Under the fur of a toy dog's head we need a hard shell in two halves; yours is the left. Datum: x rearward, z up from the floor, y 0 at the joint with the right half, left negative.

It is carried by a neck lever whose side face is at y −13, with holes for 2.3 x 10 mm tapping screws at (x −4, z 156) and (11, 158). The jaw hangs on a 2 mm pin, 24 mm long and centred on the joint, at (−30, 149); its hub ends at y −6. The mouth line is z 142.5: jaw and neck need the underside open, and a cloth palate, 1 mm thick, is glued to the rim above it.

The fur's inside spans x −77 to 43 (35 at the mouth line), y to −41 and z to 230; soft wadding fills it above about z 205. The left eye's fastening, 9 mm across, reaches in to y −22 at (−47, 177). The nose's reaches in to about x −74, at y 0 and z 158. Children push the head with 30 N. Yearly need: 100,000.

This half has to give the face its shape, take knocks and hold the jaw pin. A thin ABS moulding does all three. The wall is 1.5 mm, parted at the joint, and the open underside lets core and cavity shut on each other.

The outline follows the head, from a narrow muzzle to a crown that is 37 mm wide on this side and reaches z 205. At the eye it is only about 20 mm wide and ends near z 172, which leaves room for the eye's fastening behind the fur.

Two pillars, 7.2 mm across, run from the outer wall to the lever's face, so the screws clamp solid plastic and a push on the head goes straight into the lever. They are cored from outside by 4.7 mm wells, which sink the screw heads and leave a 1.6 mm floor. A third pillar stops 0.2 mm short of the jaw's hub. Its blind hole takes the pin's end, so the two halves trap the pin.

The model, in CadQuery:

```python
"""Left skull."""

import math
import cadquery as cq


JAW_AT = (-30, 149)
GEAR_PIN = 2
PLAY = 0.2
WALL = 1.5
TAPER = 0.8
SMALL_SCREW = 2.3
LEVER_Y = (14, 16.5)
LEVER_DEEP = -13
SKULL_Z, SKULL_SCREWS, SKULL_FLOOR = 143.5, [(-4, 156), (11, 158)], {-1: LEVER_DEEP - 1.6, 1: LEVER_Y[1] + 1.6}
LEVER_ENDS = {-1: LEVER_DEEP, 1: LEVER_Y[1]}
SKULL = [(-73, 11, 139, 168, 2, 155), (-52, 16, 131, 169, 2, 150), (-42, 21, 127, 173, 2, 150), (-31, 28, 123, 194, 2.1, 156), (-16, 35, 119, 204, 2.1, 160),
         (4, 37, 118, 205, 2.1, 161), (32, 35, 119, 202, 2.1, 161)]


def ring(row, count):
    """Points at even steps round one section (x, y0, y1, z0, z1, fullness above, below, height of the widest line)."""
    x, y0, y1, z0, z1, above, below, mid = row
    fine = []
    for k in range(721):
        s, c = math.sin(math.pi * k / 360), -math.cos(math.pi * k / 360)
        high, power = (z1 - mid, 2 / above) if c > 0 else (z0 - mid, 2 / below)
        fine.append(cq.Vector(x, (y0 + y1) / 2 + (y1 - y0) / 2 * math.copysign(abs(s) ** power, s), mid + high * abs(c) ** power))
    run = [0]
    for a, b in zip(fine, fine[1:]):
        run.append(run[-1] + (b - a).Length)
    points, i = [], 0
    for k in range(count):
        s = run[-1] * k / count
        while run[i + 1] <= s:
            i += 1
        points.append(fine[i] + (fine[i + 1] - fine[i]) * ((s - run[i]) / (run[i + 1] - run[i])))
    return points


def dome(row, depth):
    """Rows that close an end over depth."""
    x, y0, y1, z0, z1, above, below, mid = row
    y, tip = (y0 + y1) / 2, max(8 / min(y1 - y0, z1 - z0), 0.12)
    return [(x + depth * (1 - math.sqrt(1 - f * f)), y + (y0 - y) * f, y + (y1 - y) * f, mid + (z0 - mid) * f, mid + (z1 - mid) * f, above, below, mid)
            for k in range(9) for f in [tip + (1 - tip) * math.sin(k * math.pi / 16)]]


def even(rows, ends, pitch):
    """Rows at even steps, on curves through the given ones that never overshoot them; ends: the depth of a dome at each end."""
    rows = [*dome(rows[0], ends[0]), *rows[1:-1], *dome(rows[-1], -ends[1])[::-1]]
    steps = [math.hypot(b[0] - a[0], max(abs(v - u) for u, v in zip(a[1:5], b[1:5]))) for a, b in zip(rows, rows[1:])]
    rates = [[(v - u) / h for u, v in zip(a, b)] for a, b, h in zip(rows, rows[1:], steps)]
    slopes = [rates[0], *([2 * p * q / (p + q) if p * q > 0 else 0 for p, q in zip(a, b)] for a, b in zip(rates, rates[1:])), rates[-1]]
    out, count = [], round(sum(steps) / pitch) | 1
    for i in range(count + 1):
        s, k = i * sum(steps) / count, 0
        while k < len(steps) - 1 and s > steps[k]:
            s, k = s - steps[k], k + 1
        t, h = s / steps[k], steps[k]
        out.append([(1 + 2 * t) * (1 - t) ** 2 * a + t * (1 - t) ** 2 * h * p + t * t * (3 - 2 * t) * b + t * t * (t - 1) * h * q
                    for a, b, p, q in zip(rows[k], rows[k + 1], slopes[k], slopes[k + 1])])
    return out


def lengthwise(rows):
    return [(x, -w, w, z0, z1, n, n, mid) for x, w, z0, z1, n, mid in rows]


def normals(grid):
    """The outward direction at each point of a grid of rings."""
    last, count = len(grid) - 1, len(grid[0])
    return [[(grid[i][(j + 1) % count] - grid[i][j - 1]).cross(grid[min(i + 1, last)][j] - grid[max(i - 1, 0)][j]).normalized() for j in range(count)] for i in range(last + 1)]


def lofted(grid):
    """The solid through a grid of rings; the first and last ring are laid flat for its end faces."""
    for i in (0, -1):
        middle = sum(grid[i], cq.Vector()) * (1 / len(grid[i]))
        way = sum(((a - middle).cross(b - middle) for a, b in zip(grid[i], grid[i][1:] + grid[i][:1])), cq.Vector()).normalized()
        grid[i] = [p - way * way.dot(p - middle) for p in grid[i]]
    wires = [cq.Wire.assembleEdges([cq.Edge.makeSpline(points, periodic=True, parameters=list(range(len(points) + 1)))]) for points in grid]
    return cq.Workplane(obj=cq.Solid.makeLoft(wires))


def pelt(rows, ends, count=36, pitch=5, wall=WALL):
    """The outer body through these rows, and the room inside its wall."""
    grid = [ring(row, count) for row in even(rows, ends, pitch)]
    inner = [[p - n * wall for p, n in zip(*line)] for line in zip(grid, normals(grid))]
    return lofted(grid), lofted(inner)


def post(at, y0, y1, d, draft=TAPER):
    """A round boss, or a hole, that is d across at its end and widens toward its start by the draft."""
    start, way, length = cq.Vector(at[0], y0, at[1]), cq.Vector(0, math.copysign(1, y1 - y0), 0), abs(y1 - y0)
    if draft:
        flare = length * math.tan(math.radians(draft))
        return cq.Workplane(obj=cq.Solid.makeCone(d / 2 + flare, d / 2, length, start, way))
    return cq.Workplane(obj=cq.Solid.makeCylinder(d / 2, length, start, way))


def skull_pelt(wall=WALL):
    return pelt(lengthwise(SKULL), (7, 23), count=32, wall=wall)


def skull_zone(side):
    """One side of the skull, down to its open underside, which has draft."""
    return cq.Workplane("XZ").moveTo(-15, (SKULL_Z + 240) / 2).rect(150, 240 - SKULL_Z).extrude(-side * 50, taper=0.5)


side = -1

outer, room = skull_pelt()

pillars = post(JAW_AT, side * 45, side * (6 + PLAY), 4.2)
for at in SKULL_SCREWS:
    pillars = pillars.union(post(at, side * 45, LEVER_ENDS[side], 7.2))
pillars = pillars.intersect(skull_pelt(WALL / 2)[1])

half = outer.intersect(skull_zone(side)).cut(room).union(pillars)
for at in SKULL_SCREWS:
    half = half.cut(post(at, side * 45, SKULL_FLOOR[side], 4.7))
    half = half.cut(post(at, SKULL_FLOOR[side], LEVER_ENDS[side], SMALL_SCREW + PLAY, 0))

# A bore with a lead-in
half = half.cut(post(JAW_AT, side * (6 + PLAY), side * 12.1, GEAR_PIN, 0))
half = half.cut(post(JAW_AT, side * (6 + PLAY), side * (6 + PLAY + 0.3), GEAR_PIN, 45))

result = half
```
